- 4,000 a year: eight per aircraft, four in each tier of a quadcopter's propeller guard.
- Function: bridges the open side between two motors and keeps walls and bodies away from the propellers.
- Datum: midpoint between two M3 screws 176.8 mm apart. Each screw clamps the rail flat against the end of a guard corner, or of the arc above it. Screw heads are 5.7 mm across.
- The screws leave room for 2.5 mm of rail thickness at most.
- Propeller tips pass 10.5 mm inside the line of the screws, opposite each end. Keep at least 5 mm of that free.
- Load: 25 N inward at mid-length, in the plane of the rail.
- Each gram here counts eight times.
- The shop has no moulds and can't cut carbon laminate. Use is dry.

This is a beam on two screws. 25 N in the middle of 176.8 mm gives 1,105 N mm. A strip 6 mm wide and 1.5 mm thick, loaded across its width, has 9 mm³ of section modulus, so the stress is 123 MPa. Phenolic sheet would be at its limit there. Aluminium 7075-T6 has a margin of about four, and bends only 1.5 mm.

The 6 mm width also covers the 5.7 mm screw heads, so the ends need no eyes and are simply rounded. The inner edge stays 7.5 mm from the propeller tips. One rail weighs about 4.5 g, so a wider one would cost mass eight times over.

The price of a flat strip is weakness the other way: about 25 N up or down at mid-length bends it for good. It is then a cheap part to replace.

The laser cuts it. Deburring is done on a brush, because a tumbler would bend so slender a piece. It is anodised black.

The part in build123d (millimetres):

```python
"""Guard rail."""

import math
from build123d import *

M3_CLEAR = 3.2
MOTOR_R = 125
GUARD_T = 1.5
RAIL_W = 6
MOTOR_PITCH = MOTOR_R * math.sqrt(2)

with BuildPart() as rail:
    with BuildSketch():
        SlotCenterToCenter(MOTOR_PITCH, RAIL_W)
    extrude(amount=GUARD_T)
    with Locations((MOTOR_PITCH / 2, 0), (-MOTOR_PITCH / 2, 0)):
        Hole(M3_CLEAR / 2)

result = rail.part
```
